The vertical ram of a router is a steel tube, 200 mm wide and 80 mm deep, with a ball screw running behind it, 40 mm from its back; a piece on top of the tube must hang the screw and carry its motor against 13 kN of thrust. Around the screw's axis it takes a bearing cartridge with a 68 mm body and four M6 screws on an 88 mm circle, and a motor stand 165 mm across with four M8 screws on a 145 mm circle, both square to the ram's rails. A cable-chain post bolts on 88 mm behind the axis with two M6 screws, 25 and 65 mm to the left, and the 143 kg ram is lifted by two M10 eye bolts; 20 are needed a year.

The thrust acts 40 mm behind the tube, so the piece is a short cantilever: 13,000 x 40 = 520 N m. S235 plate, 200 mm wide and 18 mm thick, sees about 50 MPa where it leaves the tube.

It is laser-cut from 20 mm plate, 208 mm deep, from the tube's front to the chain post, and welded on. Only after stress relief is it faced, bored to 68 mm and tapped around the bore, in the same setting as the ram's rail seats. The screw then hangs true to the rails whatever the welding did.

Facing to 18 mm stops 88 mm ahead of the axis, just clear of the motor stand. The strip in front keeps its 20 mm and takes the M10 eye bolts, directly over the tube. The post's two threads go into the rear edge.

CAD program (OpenSCAD, mm):

```openscad
// Head plate.

$fn = 96;
eps = 0.01;

SIDES = [-1, 1];  // left, right
M6_PITCH = 1;
DRILL_POINT = 118;
RAIL_30_HEIGHT = 45;
RAIL_25_HEIGHT = 40;
X_PAD_H = 12;
Z_PAD_H = 40;
SERVO_PCD = 145;
SERVO_BOLT = 8;
BEAM_Y0 = 2160;
SADDLE_T = 25;
SADDLE_BACK = BEAM_Y0 - X_PAD_H - RAIL_30_HEIGHT;
SADDLE_FRONT = SADDLE_BACK - SADDLE_T;
SHELF_D = 215;
SHELF_Y1 = SADDLE_BACK + SHELF_D;
RAM_W = 200;
RAM_H = 80;
RAM_R = 10;
RAM_BACK = SADDLE_FRONT - RAIL_25_HEIGHT - Z_PAD_H;
RAM_FRONT = RAM_BACK - RAM_H;
SCREW_Y = (SADDLE_FRONT + RAM_BACK) / 2;
// faced behind the step; eye bolts go in ahead of it
HEAD_T = 18;
HEAD_STOCK = 20;
HEAD_STEP_Y = 1950;
LIFTING_THREAD = 10;
LIFTING_X = 70;
LIFTING_Y = 1934;
CARTRIDGE_D = 68;
CARTRIDGE_PCD = 88;
CARTRIDGE_BOLT = 6;
LANE = 12;
CHAIN_H = 38;
Z_LANE_X = -21;
Z_LANES = 5;
Z_CHAIN_X = Z_LANE_X - LANE * (Z_LANES - 1) / 2;
Z_CHAIN_RADIUS = 75;
CHAIN_POST_T = 4;
CHAIN_POST_SCREW = 6;
CHAIN_POST_PITCH = 40;
CHAIN_POST_DEPTH = 12;
Z_REAR_Y = SHELF_Y1 - CHAIN_H / 2;
Z_FRONT_Y = Z_REAR_Y - 2 * Z_CHAIN_RADIUS;
HEAD_Y1 = Z_FRONT_Y - CHAIN_H / 2 - CHAIN_POST_T;

CORNERS = [45, 135, 225, 315];
CROSS = [0, 90, 180, 270];

module ring(pcd, angles) {
    for (a = angles)
        translate([pcd / 2 * cos(a), pcd / 2 * sin(a), 0])
            children();
}

module through_hole(d) {
    translate([0, 0, -eps])
        cylinder(d = d, h = HEAD_STOCK + 2 * eps);
}

// A blind tapped hole down from z = 0, drilled three pitches past the thread.
module blind_hole(size, pitch, depth) {
    r = (size - pitch) / 2;
    drill_depth = depth + 3 * pitch;
    rotate_extrude()
        polygon([
            [0, eps],
            [0, -drill_depth - r / tan(DRILL_POINT / 2)],
            [r, -drill_depth],
            [r, -depth],
            [size / 2, -depth],
            [size / 2, eps]
        ]);
}

module blank() {
    linear_extrude(HEAD_STOCK)
        translate([0, (HEAD_Y1 + RAM_FRONT) / 2 - SCREW_Y])
            offset(r = RAM_R)
                square([RAM_W - 2 * RAM_R, HEAD_Y1 - RAM_FRONT - 2 * RAM_R], center = true);
}

difference() {
    blank();

    translate([-RAM_W / 2 - 1, HEAD_STEP_Y - SCREW_Y, HEAD_T])
        cube([RAM_W + 2, HEAD_Y1 - HEAD_STEP_Y + 1, HEAD_STOCK]);

    through_hole(CARTRIDGE_D);

    for (s = SIDES)
        translate([s * LIFTING_X, LIFTING_Y - SCREW_Y, 0])
            through_hole(LIFTING_THREAD);

    ring(CARTRIDGE_PCD, CROSS) through_hole(CARTRIDGE_BOLT);
    ring(SERVO_PCD, CORNERS) through_hole(SERVO_BOLT);

    for (s = SIDES)
        translate([Z_CHAIN_X + s * CHAIN_POST_PITCH / 2, HEAD_Y1 - SCREW_Y, HEAD_T / 2])
            rotate([-90, 0, 0])
                blind_hole(CHAIN_POST_SCREW, M6_PITCH, CHAIN_POST_DEPTH);
}
```
